Each foot of a robot floor track stands on one of these plates, which spreads its load on concrete and ties it down. Count from the plate's centre. An M20 levelling screw presses on it there with up to 72 kN, the tension of the hold-down screws included. Two M16 hold-down screws, 41 mm either side along the track, pull up with 32 kN together in an emergency stop; they pass through 13 mm nuts that are fixed on the plate's top and reach to 1 mm above the floor. The foot above is 180 mm long and at least 73 mm off the floor. M16 anchors are set from above with the foot in place. The hall is dry. 600 plates are needed a year.

The anchors must be drilled and tightened beside the foot, so their 18 mm holes lie 118 mm from the centre, 28 mm beyond the foot's ends. That sets the length at 290 mm.

Thickness follows from the lift. Each side pulls with 16 kN at 77 mm from its anchor, which is 1.23 kN·m. Through a threaded hole, a section of 104 x 20 mm sees 178 MPa, against 225 MPa for S235 of this thickness.

The plate is laser-cut, 120 mm wide, with R15 corners. A seat of 24 mm, milled 5 mm deep, keeps the levelling screw from wandering; pressure under its end, which is chamfered to the thread's root and about 17 mm across, is at most about 320 MPa, which the steel round the seat helps to carry. The plate is tapped through the threaded nuts, so the M16 threads run on without a step and give 33 mm of thread for height adjustment. A black finish is enough in a dry hall.

The part in CadQuery (millimetres):

```python
"""Floor plate."""

import cadquery as cq

HOLD_D, HOLD_PITCH = 16, 82
FLOOR_L, FLOOR_W, FLOOR_T, FLOOR_R = 290, 120, 20, 15
ANCHOR_D, ANCHOR_PITCH, DIMPLE_D, DIMPLE_DEPTH = 18, 236, 24, 5  # for M16 anchors, set on site before an arm is run

result = (
    cq.Workplane("XY")
    .box(FLOOR_L, FLOOR_W, FLOOR_T, centered=(True, True, False))
    .edges("|Z")
    .fillet(FLOOR_R)
    .faces(">Z")
    .workplane(origin=(0, 0, FLOOR_T))
    .hole(DIMPLE_D, DIMPLE_DEPTH)  # seat of the levelling screw
    .faces(">Z")
    .workplane(origin=(0, 0, FLOOR_T))
    .rarray(HOLD_PITCH, 1, 2, 1)
    .hole(HOLD_D)
    .faces(">Z")
    .workplane(origin=(0, 0, FLOOR_T))
    .rarray(ANCHOR_PITCH, 1, 2, 1)
    .hole(ANCHOR_D)
)
```
